Two arms on one hub axis must stop softly when their centrelines are 30° apart. Each flank of each arm gets a block that carries a rubber pad, and one design should serve all four places, 800 a year.

The arm's flank is flat, 20 mm from its centreline. It has two M5 threads, 20 mm apart, centred 184 mm from the hub axis. The pad is a 38 mm length of 4 mm FKM cord. It must stand 0.8 mm proud and meet the opposite arm's pad along its whole length. It can't be glued, since the arms work in high vacuum at 120 °C. Each shaft can push with 9 N m, which is about 47 N at the pads.

Pads touch along their whole length only if both lie on a plane through the hub axis. The tip is therefore cut at 15°, half the closing angle. Its middle stands 184 × tan 15° − 20 − 0.8 = 28.5 mm from the foot.

The block is milled from 6061-T6, 38 mm wide to suit the cord and 13 mm thick. It is symmetrical about mid-thickness, so turning it over suits the other flank.

A dovetail holds the cord without glue: 6 mm wide at the floor, 2.9 mm at the mouth and 2.7 mm deep. With 0.8 mm proud, the cord is squeezed by 0.5 mm, about 12 %. The M5 heads sit in 10 mm bores that run in from the tip, leaving 12.5 mm of grip. These bores cross the groove, so the cord goes in after the screws and has to come out to reach them.

The part in CadQuery (millimetres):

```python
"""Wing. Stop block: its pad lies on a radius of the hub, so it meets the other arm's pad along its whole length.

The origin is the middle of the foot, on the arm's flank and 184 mm along the arm from the hub axis;
x runs outward along the arm, and y away from the flank."""

import cadquery as cq
from math import cos, radians, sin, tan

STOP_ANGLE = 15  # half the angle between the two arms' centrelines when the pads meet
CLEAR = {2.5: 2.7, 3: 3.4, 4: 4.5, 5: 5.5}
BEAM_W = 40
WING_X = 184
WING_W = 38
WING_T = 13
WING_R = 2.5
WING_SCREWS, WING_SEAT_D = (-10, 10), 10
WING_GRIP = 12.5
PAD_PROUD = 0.8
PAD_GROOVE_W, PAD_GROOVE_ANGLE, PAD_GROOVE_DEPTH = 6, 60, 2.7  # a dovetail, which squeezes the cord between its floor and lips
WING_REACH = WING_X * tan(radians(STOP_ANGLE)) - PAD_PROUD / cos(radians(STOP_ANGLE)) - BEAM_W / 2


def wing_outline():
    rise = WING_W / 2 * tan(radians(STOP_ANGLE))
    return [(-WING_W / 2, 0), (WING_W / 2, 0), (WING_W / 2, WING_REACH + rise), (-WING_W / 2, WING_REACH - rise)]


def wing_tip():
    """The groove's section plane: its normal runs along the pad, and its y axis points out of it."""
    a = radians(STOP_ANGLE)
    return cq.Plane(origin=(0, WING_REACH, 0), xDir=(0, 0, -1), normal=(cos(a), sin(a), 0))


wing = (
    cq.Workplane("XY")
    .polyline(wing_outline())
    .close()
    .extrude(WING_T / 2, both=True)
    .edges("|Z and (not <Y)")
    .fillet(WING_R)
)

lip = PAD_GROOVE_W / 2 - PAD_GROOVE_DEPTH / tan(radians(PAD_GROOVE_ANGLE))
groove = (
    cq.Workplane(wing_tip())
    .polyline([
        (-PAD_GROOVE_W / 2, -PAD_GROOVE_DEPTH),
        (PAD_GROOVE_W / 2, -PAD_GROOVE_DEPTH),
        (lip, 0),
        (-lip, 0),
    ])
    .close()
    .extrude(WING_W, both=True)
)

screws = [(x, 0) for x in WING_SCREWS]
holes = cq.Workplane("XZ").pushPoints(screws).circle(CLEAR[5] / 2).extrude(-WING_REACH)
seats = (
    cq.Workplane("XZ", origin=(0, WING_GRIP, 0))
    .pushPoints(screws)
    .circle(WING_SEAT_D / 2)
    .extrude(-WING_REACH)
)

result = wing.cut(groove).cut(holes).cut(seats)
```
